Half of a rigid flange coupling sits on a servo motor's shaft. The datum is the face where the halves meet, and distances run toward the motor. The shaft is 24 k6, begins at 2 and has an 8 × 7 key from 5 to 37 that stands 3 mm proud. The motor's front face is at 48.5. The other half has a flange 90 mm across, a centring recess of 40 mm, 2.5 deep, and on a 76 mm circle three holes for M5 bolts alternating with three for 4 mm dowels; the bolts reach 7.5 mm past the datum. The joint carries 35 N m either way at up to 5,000 rpm, with 650 N sideways at 27 mm. The hub must not creep along the shaft. Yearly quantity: 3,000.

Run-out matters most at 5,000 rpm. The bore, the centring pilot and the joint face are therefore cut in one chucking. The pilot is 39.96 mm across and 2 high, so it stays off the floor of the recess.

The material is C45 bar. At 35 N m the key presses on the hub with 2.9 kN, or 41 MPa. A 42 mm outside leaves 5.7 mm over the keyway, and the hub is 37 mm long to cover the whole key. It ends 11.5 mm short of the motor.

The flange is 90 mm across and 10 thick, with three M5 threads and three tight dowel holes. Three bolts at 7 kN hold about 120 N m by friction, so the dowels are a reserve. A 1.5 mm radius eases the corner between hub and flange. An M6 set screw bears on the key and stops the hub creeping.

The part in CadQuery (millimetres):

```python
"""Inner hub."""

import cadquery as cq

LEAD_IN = 0.5
SHAFT_END_D = 24
SEAT_PRESS, SEAT_PLAY = 0.01, 0.02
KEY_B, KEY_HUB = 8, 3.3  # DIN 6885: width, depth in the hub
HUB_D, HUB_L, COUPLING_D, COUPLING_T, COUPLING_EDGE, HUB_ROOT = 42, 37, 90, 10, 0.6, 1.5
COUPLING_CIRCLE = 76
DOWEL_D = 4
COUPLING_PILOT_D, COUPLING_PILOT_H = 40, 2
SET_AT = 21
SET_SINK_D = 7.5

r, rim, e = HUB_D / 2, COUPLING_D / 2, COUPLING_EDGE
pilot_r, bore_r = COUPLING_PILOT_D / 2, SHAFT_END_D / 2

# The half section, through points (r, z), with the joint face at z = 0
hub = (
    cq.Workplane("XZ")
    .moveTo(r - 1, HUB_L)
    .lineTo(r, HUB_L - 1)
    .lineTo(r, COUPLING_T + HUB_ROOT)
    .tangentArcPoint((HUB_ROOT, -HUB_ROOT))
    .lineTo(rim - e, COUPLING_T)
    .lineTo(rim, COUPLING_T - e)
    .lineTo(rim, e)
    .lineTo(rim - e, 0)
    .lineTo(pilot_r - SEAT_PLAY, 0)
    .lineTo(pilot_r - SEAT_PLAY, LEAD_IN - COUPLING_PILOT_H)
    .lineTo(pilot_r - LEAD_IN, -COUPLING_PILOT_H)
    .lineTo(bore_r + LEAD_IN, -COUPLING_PILOT_H)
    .lineTo(bore_r, LEAD_IN - COUPLING_PILOT_H)
    .lineTo(bore_r, HUB_L - LEAD_IN)
    .lineTo(bore_r + LEAD_IN, HUB_L)
    .close()
    .revolve(360, (0, 0, 0), (0, 1, 0))
)

# Keyway
hub = hub.cut(
    cq.Workplane("XY").box(bore_r + KEY_HUB, KEY_B, 3 * HUB_L, centered=(False, True, True))
)

# M6 from the hub's outside into the keyway
hub = (
    hub.copyWorkplane(cq.Workplane("YZ", origin=(HUB_D / 2, 0, 0)))
    .pushPoints([(0, SET_AT)])
    .cskHole(6, SET_SINK_D, 90, depth=HUB_D / 2)
)

# Bolts and dowels of the coupling
flange = cq.Workplane("XY", origin=(0, 0, COUPLING_T))
hub = hub.copyWorkplane(flange).polarArray(COUPLING_CIRCLE / 2, 60, 360, 3).hole(5)
hub = (
    hub.copyWorkplane(flange)
    .polarArray(COUPLING_CIRCLE / 2, 0, 360, 3)
    .hole(DOWEL_D - 2 * SEAT_PRESS)
)

result = hub
```
